The aluminium shin of a prosthesis grips a 34 mm tube with a slit lug behind it. Two screws draw the lug shut. The part wanted lies under their heads, spreads their force, and stays in place while they are fitted.

Datum: tube axis, at mid-height of the lug; x to the inner side, y backward.
- Lug: flat at x = 11, from y = 17.2 backward, 24.6 mm high, with a 2.3 mm radius where it meets the neck.
- Neck: three grooves 4.6 mm wide, at heights -7.5, 0 and 7.5, floor radius 20.5 mm about the tube, running forward from the flat.
- Screws: M5 x 25 at y = 23, heights ±5.5, heads 8.5 mm; thread starts at x = -1 and needs at least 8 mm.
- Tightened to 4 N m, about 4 kN each.
- Nothing beyond x = 28. Visible, rained on. 3,000 a year.

Bare screw heads would scrape the soft aluminium as they turn. A steel plate, 11.5 x 24 x 4 mm, takes them and spreads 8 kN over about 85 mm². The heads sit in 9.2 mm counterbores, 1 mm deep, which leaves 3 mm of steel under them. The seat is then at x = 14, so a 25 mm screw ends at x = -11 and has 10 mm of thread.

Three ribs, each 4 mm wide, reach forward round the neck to y = -7. In the 4.6 mm grooves they have 0.3 mm of play on each side, so they locate the jaw without taking the clamping force. Their crests reach x = 25.

The bearing face has its edges rounded by 2.3 mm, to clear the radius at the foot of the lug's flat.

Curved ribs on a flat plate suit investment casting; only the screw holes and seats are drilled. Stainless 316 stands rain without paint, and polishes well.

The model, in FreeCAD:

```python
"""Clamp jaw."""

import math

import FreeCAD as App
import Part
from FreeCAD import Vector

SIDES = (1, -1)  # inner, outer
CLAMP_W = 22
CLAMP_Y = 23
CLAMP_Z = -250
CLAMP_PITCH = 11
CLAMP_SEAT = 14
CLAMP_HEAD_ROOM = 9.2
CLAMP_SCREWS = [CLAMP_Z - side * CLAMP_PITCH / 2 for side in SIDES]
JAW_H = 24
JAW_FRONT = 17.5
JAW_BACK = 29
JAW_X = 15
JAW_R = 4
JAW_PLAY = 0.3
JAW_ROOT = 2.3  # the jaw's flat is rounded into the neck, whose wall carries the screws' whole pull there
JAW_RIBS, JAW_RIB_W, JAW_REACH = (-7.5, 0, 7.5), 4, -7  # three ribs reach forward round the neck, in grooves that locate the jaw
JAW_BED_R, JAW_RIB_R, JAW_RIB_Y = 20.5, 25, 5  # the grooves' floor about the tube; the ribs' crest and its centre


def across(side, x, y=0, z=0):
    """A place on a cross axis, x out from the middle on that side, with its z pointing outward."""
    return App.Placement(Vector(side * x, y, z), App.Rotation(Vector(0, 1, 0), side * 90))


GROOVE_W, GROOVE_RUN_OUT, GROOVE_TURNS = JAW_RIB_W + 2 * JAW_PLAY, 16, (-16, 40)  # each groove ends in its cutter's arc


def polar(radius, angle, z=0):
    turn = math.radians(angle)
    return Vector(radius * math.cos(turn), radius * math.sin(turn), z)


def jaw_block():
    """A rounded plate that stands on the lug's flat, rounded at its foot."""
    foot = CLAMP_W / 2
    block = Part.makeBox(JAW_X - foot, JAW_BACK - JAW_FRONT, JAW_H, Vector(foot, JAW_FRONT, -JAW_H / 2))
    block = block.makeFillet(JAW_R, [e for e in block.Edges if e.BoundBox.XLength > 1])
    return block.makeFillet(JAW_ROOT, [e for e in block.Edges if abs(e.CenterOfMass.x - foot) < 1e-4])


def jaw_grooves(play=0.0):
    first, last = GROOVE_TURNS
    middle = (first + last) / 2
    path_r = JAW_BED_R + GROOVE_RUN_OUT
    cutter_r = GROOVE_RUN_OUT - play
    inner, outer = path_r - cutter_r, path_r + cutter_r
    grooves = []
    for rib_z in JAW_RIBS:
        z = rib_z - GROOVE_W / 2
        first_tip = polar(path_r, first, z) + polar(cutter_r, first - 90)
        last_tip = polar(path_r, last, z) + polar(cutter_r, last + 90)
        arcs = [
            Part.Arc(polar(outer, first, z), polar(outer, middle, z), polar(outer, last, z)),
            Part.Arc(polar(outer, last, z), last_tip, polar(inner, last, z)),
            Part.Arc(polar(inner, last, z), polar(inner, middle, z), polar(inner, first, z)),
            Part.Arc(polar(inner, first, z), first_tip, polar(outer, first, z)),
        ]
        outline = Part.Wire([arc.toShape() for arc in arcs])
        grooves.append(Part.Face(outline).extrude(Vector(0, 0, GROOVE_W)))
    return Part.makeCompound(grooves)


def jaw_ribs():
    x, r = CLAMP_W / 2, JAW_RIB_W / 2
    front, back = JAW_REACH + r, JAW_BACK - r
    ribs = []
    for z in JAW_RIBS:
        outline = Part.Wire([
            Part.LineSegment(Vector(x, front, z - r), Vector(x, back, z - r)).toShape(),
            Part.Arc(Vector(x, back, z - r), Vector(x, JAW_BACK, z), Vector(x, back, z + r)).toShape(),
            Part.LineSegment(Vector(x, back, z + r), Vector(x, front, z + r)).toShape(),
            Part.Arc(Vector(x, front, z + r), Vector(x, JAW_REACH, z), Vector(x, front, z - r)).toShape(),
        ])
        ribs.append(Part.Face(outline).extrude(Vector(JAW_RIB_R, 0, 0)))
    return Part.makeCompound(ribs)


def jaw_casting():
    crest = Part.makeCylinder(JAW_RIB_R, JAW_H, Vector(0, JAW_RIB_Y, -JAW_H / 2))
    crest.rotate(Vector(0, JAW_RIB_Y, 0), Vector(0, 0, 1), 180)
    ribs = jaw_ribs().common(crest).common(jaw_grooves(JAW_PLAY))
    return jaw_block().fuse(ribs).removeSplitter()


JAW_HOLES = [across(1, CLAMP_SEAT, CLAMP_Y, z - CLAMP_Z) for z in CLAMP_SCREWS]

jaw = jaw_casting()
for hole in JAW_HOLES:
    head = Part.makeCylinder(CLAMP_HEAD_ROOM / 2, 20)
    shank = Part.makeCylinder(2.75, 20, Vector(0, 0, -10))
    jaw = jaw.cut(head.transformed(hole.toMatrix()))
    jaw = jaw.cut(shank.transformed(hole.toMatrix()))

result = jaw.removeSplitter()
Part.show(result)
```
